- One of two beams that join a robot's uprights, carry its belt modules and take the crane's pull.
- Datum: middle of the beam; X along it, Z up.
- Uprights: 30 square, at X ±255, with M8 threads in their tops. Screws come down through deck and beam.
- Deck: lies 30 above the uprights' tops and reaches to X ±519.
- Lifting post: stands on the deck at X 0, held by an M8 screw from below.
- Module feet: press through the deck at X ±12 to ±34, and from X ±440 outward.
- Crane: half of 120 kg, so 590 N upward at X 0.
- Belt module with its parcel at the belt's end: up to 140 N down at X ±442.
- 400 a year.

The gap between uprights and deck is 30, so a 30 × 30 slotted aluminium profile fills it. It comes straight and finished in bars, and needs one saw length and three 9 mm holes, at X 0 and ±255. Nothing is fastened in its slots.

Lifting is the hardest case. Taken as a beam on two supports 510 apart, it bends with 590 × 510/4 = 75 N m in the middle, just where a hole is. The section there keeps about 2,400 mm³, so the stress is 31 MPa.

A loaded module at the outer end bends it far less: 140 N × 187 mm = 26 N m, or 11 MPa over the upright.

The length is 920, so the ends at X ±460 give each outer module foot 20 mm to stand on and stay well inside the deck's edge.

CAD program (CadQuery, mm):

```python
"""Deck beam."""

import cadquery as cq

profile = 30
upright_x = 255
beam_l = 920
CLEAR = {3: 3.4, 4: 4.5, 5: 5.5, 6: 6.6, 8: 9}


def profile_points():
    """30 x 30 aluminium profile with four 8 mm T-slots."""
    half = profile / 2
    slot = [(half, 4.1), (half - 2.2, 4.1), (half - 2.2, 8.25), (half - 4.6, 8.25), (half - 8.5, 4.35)]
    side = [(half, 1 - half), *((x, -y) for x, y in slot), *reversed(slot), (half, half - 1)]
    return [(p.real, p.imag) for k in range(4) for p in (complex(x, y) * 1j ** k for x, y in side)]


beam = (
    cq.Workplane("YZ")
    .polyline(profile_points())
    .close()
    .extrude(beam_l / 2, both=True)
    .copyWorkplane(cq.Workplane("XY", origin=(0, 0, profile / 2)))
    .pushPoints([(x, 0) for x in (-upright_x, 0, upright_x)])
    .hole(CLEAR[8])
)

result = beam
```
